An M6 screw at 5 Nm, pulling up to 5 kN, bolts each end of a power module to its heat sink, and this part must carry that force past a plastic frame into a copper base while also fastening the two together for good. Measured up from the sink, the base has its top at 3.04 mm and a 7.4 mm hole, countersunk at 90° to 8.8 mm at the underside; the frame's shelf has its top at 6.5 mm and a 9.6 mm hole on the same axis. Nothing may touch the sink beside the base, the part goes in from above, and 400,000 are needed a year.

A tube with a shoulder does both jobs. Brass C260 is ductile enough to head and flare, and at 400,000 a year cold heading wastes less metal than turning. Nickel plating finishes it.

The bore is 6.3 mm for the M6 screw. The 9.3 mm barrel stands on the base and has 36.8 mm² of section, so 5 kN gives 136 MPa. Its shoulder bears on 25 mm² round the hole, at 200 MPa. Brass soft enough to flare may settle there, so the held preload must be tested.

The 11.2 mm flange, 1.2 mm thick, overlaps the frame's hole by 0.8 mm all round. It sets the frame's height but spares it the screw's load.

The 7.3 mm tail is thin, 0.5 mm, so that it flares easily. It opens to 8.2 mm in the countersink and stops 0.3 mm above the sink.

CAD program (CadQuery, mm):

```python
"""Hollow rivet. The barrel carries the mounting screw's load past the plastic; the tail is flared after fitting."""

import cadquery as cq

MOUNT_BORE = 6.3
PLAY = 0.1
BASE_T = 3.04
FLANGE_D, FLANGE_T, MOUTH, EDGE = 11.2, 1.2, 0.5, 0.2
BARREL_D, TAIL_D, FLARE = 9.3, 7.3, 0.7
TAIL_Z = 0.3  # the tail stays clear of the heat sink
BASE_HOLE = TAIL_D + PLAY
SHELF_Z = 6.5
flared = True

bore, tail, top = MOUNT_BORE / 2, TAIL_D / 2, SHELF_Z + FLANGE_T
spread = BASE_HOLE / 2 + FLARE - TAIL_Z - tail
end = [(bore, TAIL_Z + spread), (bore + spread, TAIL_Z), (tail + spread, TAIL_Z), (tail, TAIL_Z + spread)]
section = [
    *(end if flared else [(bore, TAIL_Z), (tail, TAIL_Z)]),
    (tail, BASE_T),
    (BARREL_D / 2, BASE_T),
    (BARREL_D / 2, SHELF_Z),
    (FLANGE_D / 2, SHELF_Z),
    (FLANGE_D / 2, top - EDGE),
    (FLANGE_D / 2 - EDGE, top),
    (bore + MOUTH, top),
    (bore, top - MOUTH),
]
rivet = cq.Workplane("XZ").polyline(section).close().revolve(360, (0, 0, 0), (0, 1, 0))

result = rivet
```
